A camera looks out of a pressure hull through a 46 × 8 mm glass, set flush in a neck with an M58 × 1 outside thread 10 mm long and a shoulder 12 mm behind the neck's face. Round the glass a 46 × 2 mm O-ring lies in a groove 2.7 mm deep that is open to the front, and this part must close the groove and keep the glass in at the surface, since at depth the sea presses the glass home. The view leaves the glass within a 30 mm circle and spreads at 47° from the axis; a nose cover surrounds the part with a 64.6 mm hole, and 150 are needed a year for sea water.

Only a light clamping force is asked for, so the part is a screwed ring, turned from 6061-T6 tube and anodised. An outside diameter of 64 mm passes the cover's hole and leaves 3 mm of wall over the thread.

An inner lip with a 40 mm opening overlaps the glass by 3 mm all round and covers the O-ring's groove. The lip is 5 mm deep and flares to 46 mm at the front. The view is about 41 mm wide there, so the rim stays out of the picture.

The ring ends 1 mm short of the neck's shoulder, which makes it seat at the glass end and not behind. A 2 mm relief at the bottom of the thread lets the tool run out. Four 2.5 mm holes in the front face take a pin spanner, because the ring is almost hidden in the cover.

The part in CadQuery (millimetres):

```python
"""Camera bezel. z runs along its axis into the hull: the neck's face lies at z = -50, the neck's shoulder at z = -38."""

import cadquery as cq

BEZEL_D = 64

NECK_D = 58
NECK_Z = -38
NECK_END = -50

# (d, z) with z rising
outer = [(BEZEL_D - 4, NECK_END - 5), (BEZEL_D, NECK_END - 3), (BEZEL_D, NECK_Z - 1.4), (BEZEL_D - 0.8, NECK_Z - 1)]
inner = [
    (46, NECK_END - 5),
    (40, NECK_END - 2),
    (40, NECK_END),
    (NECK_D + 0.4, NECK_END),
    (NECK_D + 0.4, NECK_END + 2),
    (NECK_D, NECK_END + 2),
    (NECK_D, NECK_Z - 1),
]

bezel = (
    cq.Workplane("XZ")
    .polyline([(d / 2, z) for d, z in outer + inner[::-1]])
    .close()
    .revolve(360, (0, 0, 0), (0, 1, 0))
)

# for a pin spanner
bezel_holes = (
    cq.Workplane("XY", origin=(0, 0, NECK_END - 5))
    .polarArray(26.5, 45, 360, 4)
    .circle(2.5 / 2)
    .extrude(2.5)
)

result = bezel.cut(bezel_holes)
```
